- Lifts one corner of a toy quadcopter, turning anticlockwise seen from above. 200,000 a year.
- Datum: the tip of the rotor shaft, on its axis.
- Shaft: 1.98 mm steel with a 0.3 mm chamfer at the tip. The last 5 mm have a flat 0.7 mm from the axis. A 1.3 mm cross hole, square to the flat, lies 2.3 mm below the tip and takes a 1.2 x 5.5 mm screw.
- Below: the shaft's bush ends 14.8 mm under the tip. A motor housing stands up to 10.4 mm under it, between 5.6 and 15 mm from the axis.
- Around: the next rotor's axis is 162 mm away. A guard rail 2.2 mm above the tip comes within 84.6 mm of the axis; the blades should run level with it.
- Drive: 5.8 mN m at 5,280 rpm, for about 0.47 N of lift; 3.9 mN m in hover at 4,300 rpm.
- Users swap it with a screwdriver. Its mirror image, for the two corners that turn clockwise, fits the same shaft. It will hit things.

Hover power falls as the disc grows, so I go to 135 mm. That leaves 27 mm to a neighbour of the same size and 17 mm to the guard.

Polypropylene is light and bends where a stiffer plastic would snap. Two blades are moulded in one piece with the hub. They are about 19.4 mm wide near the root and 10.4 mm at the tip, and their angle falls from about 24° to 7° as the speed rises outward. The leading edge stays high, level with the rail; the trailing edge droops, and clears the motor housing by 3 mm at its lowest. Edges are about 0.8 mm thick.

The 6.2 mm hub reaches down to 0.3 mm above the bush, for a long hold on the shaft. Its D-shaped bore carries torque on the shaft's flat. A cone in the bore seats on the shaft's chamfer and brings the 0.95 mm pilot in line with the cross hole, so the screw only has to carry lift.

Without a mark, this propeller is easily taken for its mirror image, and the wrong one pushes its corner down and tips the craft over at take-off. So each blade has a letter A on top near the root, 3 mm high and raised 0.2 mm. A mirrored A still reads as an A, so I ask the mirror image's designer for a B of the same size in its place. I ask the shell's designer for a letter of that size on top of each arm, to show which propeller belongs there.

The part in CadQuery (millimetres):

```python
"""Propeller A. It turns about z; the tip of the rotor shaft, the brief's datum, lies at z = 23.8."""

import math
import cadquery as cq

DRAFT = 1.0
PLAY = 0.1
HUB_SCREW = (1.2, 5.5)
GEAR_H = -11.2
SHAFT_D = 1.98
SHAFT_L = 35
SHAFT_POINT = 0.3
CROSS_H = 21.5
FLAT_Y = 0.7
FLAT_L = 5
PROP_D = 135
PROP_H = 26.6
HUB_D, HUB_H, HUB_FLAT, SPINNER_D, SPINNER_H, SPINNER_EYE_D = 6.2, 9.3, 2.7, 6.6, 3.6, 1.3
HUB_BORE, HUB_PILOT_D = 2, 0.95
BLADE_ROOT = 4.3  # half the width at the hub
BLADE_WIDEST, BLADE_TIP = (11, 6.3, -13.4, 8.8), (5.2, -5.2, 1.2)  # radius; leading edge, trailing edge, droop
BLADE_T = ((1.5, 1.5), (0.8, 1.1), (0.75, 0.8))  # at edges and middle: hub, root, tip
BLADE_STATIONS = (0, 2, 4, 6, 8, 10, 12, 15, 19, 24, 31, 39, 47, 55, 62, 69)
LETTER_AT, LETTER_PROUD = (12, 0), 0.2  # middle of the A on a blade
LETTER = ((-1.3, -1.5), (-0.8, -1.5), (-0.6, -0.9), (0.6, -0.9), (0.8, -1.5), (1.3, -1.5), (0.3, 1.5), (-0.3, 1.5))
LETTER_EYE = ((-0.45, -0.45), (0.45, -0.45), (0, 0.9))


def tan(angle):
    return math.tan(math.radians(angle))


def turned(*profile):
    """A half section of (radius, height) points, revolved about z."""
    return cq.Workplane("XZ").polyline(profile).close().revolve(360, (0, 0, 0), (0, 1, 0))


def blade_curve(x, side):
    """Points across a blade at radius x, a little past both edges: on its back (1), face (-1) or camber line (0)."""
    widest, *root = BLADE_WIDEST
    out, twist = (x - widest) / (PROP_D / 2 - widest), math.sin(math.pi / 2 * min(x / widest, 1)) ** 2
    lead, trail, droop = (a + (b - a) * out for a, b in zip(root, BLADE_TIP))
    edge, middle = (hub + (inner + (tip - inner) * out - hub) * twist for hub, inner, tip in zip(*BLADE_T))
    points = []
    for s in (-0.1, 0.1, 0.3, 0.5, 0.7, 0.9, 1.1):
        half = (edge + (middle - edge) * math.sin(math.pi * max(min(s, 1), 0) ** 0.7)) / 2
        slope = 2 * droop * twist * s / (lead - trail)
        z = PROP_H - BLADE_T[0][0] / 2 - droop * twist * s * s + side * half * math.hypot(1, slope)
        points.append(cq.Vector(x, lead + (trail - lead) * s, z))
    return points


def fair(points):
    return cq.Edge.makeSpline(points, parameters=list(range(len(points))))


def rounded(curve, end, r):
    """A curve and the line from its end to another point, with an arc of radius r in the corner on their left."""
    up, corner = cq.Vector(0, 0, 1), curve.endPoint()
    line_side = up.cross((end - corner).normalized())
    low, high = 0.8, 1.0
    for _ in range(50):
        at = (low + high) / 2
        curve_side = up.cross(curve.tangentAt(at).normalized())
        center = curve.positionAt(at) + curve_side * r
        if (center - corner).dot(line_side) > r:
            low = at
        else:
            high = at
    curve = curve.trim(curve.paramAt(0.0), curve.paramAt(at))
    middle = center - (curve_side + line_side).normalized() * r
    start = center - line_side * r
    return [curve, cq.Edge.makeThreePointArc(curve.endPoint(), middle, start), cq.Edge.makeLine(start, end)]


def blade():
    (widest, lead, trail, _), tip = BLADE_WIDEST, PROP_D / 2
    root = cq.Edge.makeSpline(
        [cq.Vector(0, -BLADE_ROOT), cq.Vector(5, -BLADE_ROOT - 1.8), cq.Vector(widest, trail)],
        tangents=[cq.Vector(1, 0), cq.Vector(0.55, -0.85)],
    )
    end = cq.Edge.makeThreePointArc(
        cq.Vector(tip - 0.5, BLADE_TIP[1]), cq.Vector(tip, 0), cq.Vector(tip - 0.5, BLADE_TIP[0])
    )
    nose = cq.Edge.makeSpline(
        [cq.Vector(widest + 3, lead), cq.Vector(0, BLADE_ROOT)],
        tangents=[cq.Vector(-1, 0), cq.Vector(-1, 0)],
    )
    outline = cq.Wire.assembleEdges(
        [
            *rounded(root, end.startPoint(), 1.2),
            end,
            cq.Edge.makeLine(end.endPoint(), nose.startPoint()),
            nose,
            cq.Edge.makeLine(nose.endPoint(), root.startPoint()),
        ]
    )
    plan = cq.Sketch().face(outline).vertices(">X").fillet(2.5).reset()
    sections = []
    for x in BLADE_STATIONS:
        back, face = blade_curve(x, 1), blade_curve(x, -1)[::-1]
        sections.append(
            cq.Wire.assembleEdges(
                [fair(back), cq.Edge.makeLine(back[-1], face[0]), fair(face), cq.Edge.makeLine(face[-1], back[0])]
            )
        )
    prism = cq.Workplane("XY", origin=(0, 0, HUB_H)).placeSketch(plan).extrude(PROP_H + 3 - HUB_H)
    return cq.Workplane(obj=cq.Solid.makeLoft(sections)).intersect(prism)


def letter():
    """The A on top of a blade, which tells the propeller from its mirror image; it follows the blade's back."""
    prism = (
        cq.Workplane("XY", origin=(*LETTER_AT, HUB_H))
        .polyline(LETTER)
        .close()
        .polyline(LETTER_EYE)
        .close()
        .extrude(PROP_H + 3 - HUB_H)
    )
    return blade().translate((0, 0, LETTER_PROUD)).intersect(prism)


def cross_pin(d, start, end):
    return cq.Workplane("XZ", origin=(0, start, CROSS_H)).circle(d / 2).extrude(start - end)


def hub_bore():
    """A D-shaped bore whose cone seats on the shaft's point: pushed home, the hub has its pilot in line with the cross hole."""
    top, r, eye, tip = GEAR_H + SHAFT_L, HUB_BORE / 2, SPINNER_EYE_D / 2, PROP_H + SPINNER_H
    cone = lambda radius: (radius, top - (radius - SHAFT_D / 2 + SHAFT_POINT))
    land, ramp = FLAT_Y + (HUB_BORE - SHAFT_D) / 2, top - FLAT_L + 0.3
    flat = (
        cq.Workplane("YZ")
        .polyline([(r + PLAY, ramp), (r + PLAY, top), (land, top), (land, ramp + 0.8)])
        .close()
        .extrude(HUB_BORE, both=True)
    )
    bore = turned((0, HUB_H), (r + 0.35, HUB_H), (r, HUB_H + 0.4), cone(r), cone(eye + 0.05), (eye, tip), (0, tip))
    return bore.cut(flat)


def make_propeller_a():
    """Turns anticlockwise, seen from above."""
    axis = (0, 0, 0), (0, 0, 1)
    hub_top = PROP_H - 0.7
    hub_root = HUB_D / 2 + (hub_top - HUB_H) * tan(DRAFT / 2)
    hub = turned((0, HUB_H), (HUB_D / 2, HUB_H), (hub_root, hub_top), (0, hub_top))
    spinner = (
        cq.Workplane("XZ")
        .moveTo(SPINNER_D / 2, PROP_H - 0.6)
        .threePointArc(
            (SPINNER_D / 2 - 0.6, PROP_H + SPINNER_H * 0.55),
            (SPINNER_EYE_D / 2 + 0.5, PROP_H + SPINNER_H),
        )
        .lineTo(0, PROP_H + SPINNER_H)
        .lineTo(0, PROP_H - 0.6)
        .close()
        .revolve(360, (0, 0, 0), (0, 1, 0))
    )
    prop = (
        blade()
        .union(blade().rotate(*axis, 180))
        .union(hub)
        .union(letter())
        .union(letter().rotate(*axis, 180))
        .union(spinner)
        .cut(hub_bore())
    )
    # cross screw and the flat under its head
    return prop.cut(cross_pin(HUB_PILOT_D, -HUB_D, HUB_D)).cut(cross_pin(2 * HUB_SCREW[0] + 0.2, HUB_FLAT, HUB_D))


result = make_propeller_a()
```
